- Seals a plastic electronics cover to the flat floor of the metal tray under it, against rain and splashes.
- Datum: x from the cover's middle, y forward from its rear end.
- The cover's rim is 67.2 mm wide and 168 mm long. Its wall is 2.1 mm thick there along the sides and 2.5 mm at the ends.
- The tray's sides are bent up into skirts, whose inner faces stand at x ±34.2. Its ends are open, and rain that runs down inside the skirts must drain there.
- Four M4 screws pass at x ±26.5, y 10 and 159. Each has a brass flange 8 mm across, which holds the rim 1 mm above the tray.
- Around each screw the rim widens into a corner boss, which reaches in to x ±21, and to 15.5 mm from the cover's rear end or 14.5 mm from its front end.
- Water must not creep in along the screws.
- -20 to 55 °C; the joint is opened only for repair.
- Yearly need: 100.

The flanges set a gap of 1 mm, so the foam is 1.5 mm thick and ends up squeezed by a third, however hard the screws are tightened. Closed-cell foam does not soak up water.

It is laser-cut as one closed frame with an adhesive back, because strips would leave joints in the corners. Along the sides it is 3.1 mm wide and at the ends 3.5 mm, so it reaches 1 mm inside the wall and still covers it if stuck on slightly askew. In each corner it follows the boss and has an 8.4 mm hole round the flange. The foam therefore surrounds each screw, and the flange still lands on bare metal. The narrowest place, inside the holes, is 1.3 mm wide.

The model, in build123d:

```python
"""Rim gasket. Closed-cell foam under the whole rim and round each screw; the skirts drain outside it, at both ends.

The shell is the cover, and its rear end lies at y = 11.
"""

from build123d import *

INSERT_FLANGE = {4: 8, 5: 9}
GAP = 0.2
SHELL_W = 68
SHELL_REAR = 11
SHELL_FRONT = 179
SHELL_CORNER = 2.5
RIM_GASKET_T, RIM_GASKET_W, RIM_EDGE = 1.5, 3.5, 0.4  # the inserts' flanges stop the shell with a third of the foam squeezed
SHELL_SCREW_X, SHELL_SCREW_YS, BOSS_R = 26.5, (21, 170), 5.5
SHELL_SCREWS = [(s * SHELL_SCREW_X, y) for y in SHELL_SCREW_YS for s in (-1, 1)]
UP = (Align.CENTER, Align.CENTER, Align.MIN)
CUT = Mode.SUBTRACT


def pegs(points, d, length, way=(0, 0, 0), mode=Mode.ADD):
    """Cylinders that start at the points and run along +z, or along way."""
    with Locations(*[Location(p, way) for p in points]):
        Cylinder(d / 2, length, align=UP, mode=mode)


def holes(points, d, depth, way=(0, 0, 0)):
    pegs(points, d, depth, way, CUT)


def on(points, z):
    return [(x, y, z) for x, y in points]


def outline(points, plane=Plane.XY):
    """A polygon; a third number in a point rounds that corner."""
    with BuildSketch() as sketch:
        with BuildLine():
            Polyline(*[p[:2] for p in points], close=True)
        make_face()
        for p in points:
            if len(p) > 2:
                fillet(sketch.vertices().sort_by_distance(p[:2])[0], p[2])
    return plane * sketch.sketch


def prism(points, plane, start, end, mode=Mode.ADD):
    """That polygon, drawn out from start to end along the plane's normal."""
    extrude(outline(points, plane.offset(start)), end - start, dir=plane.z_dir, mode=mode)


def plate(size, z0, z1, at=(0, 0), mode=Mode.ADD):
    """A plate of width, length and corner radius."""
    with BuildSketch(Plane.XY.offset(z0), mode=Mode.PRIVATE) as sketch:
        with Locations(at):
            RectangleRounded(*size)
    extrude(sketch.sketch, z1 - z0, mode=mode)


def room_outline(wall):
    """The gasket's opening, that far in from the shell's sides and ends, and round a boss in each corner."""
    w, boss, rear, front = SHELL_W / 2 - wall, SHELL_SCREW_X - BOSS_R, SHELL_SCREW_YS[0] + BOSS_R, SHELL_SCREW_YS[1] - BOSS_R
    side = [(boss, SHELL_REAR + wall), (boss, rear, BOSS_R - 1), (w, rear), (w, front), (boss, front, BOSS_R - 1), (boss, SHELL_FRONT - wall)]
    return side + [(-x, *rest) for x, *rest in reversed(side)]


with BuildPart() as gasket:
    plate((SHELL_W - 2 * RIM_EDGE, SHELL_FRONT - SHELL_REAR, SHELL_CORNER), 0, RIM_GASKET_T, (0, (SHELL_REAR + SHELL_FRONT) / 2))
    prism(room_outline(RIM_GASKET_W), Plane.XY, 0, RIM_GASKET_T, CUT)
    holes(on(SHELL_SCREWS, 0), INSERT_FLANGE[4] + 2 * GAP, RIM_GASKET_T)

result = gasket.part
```
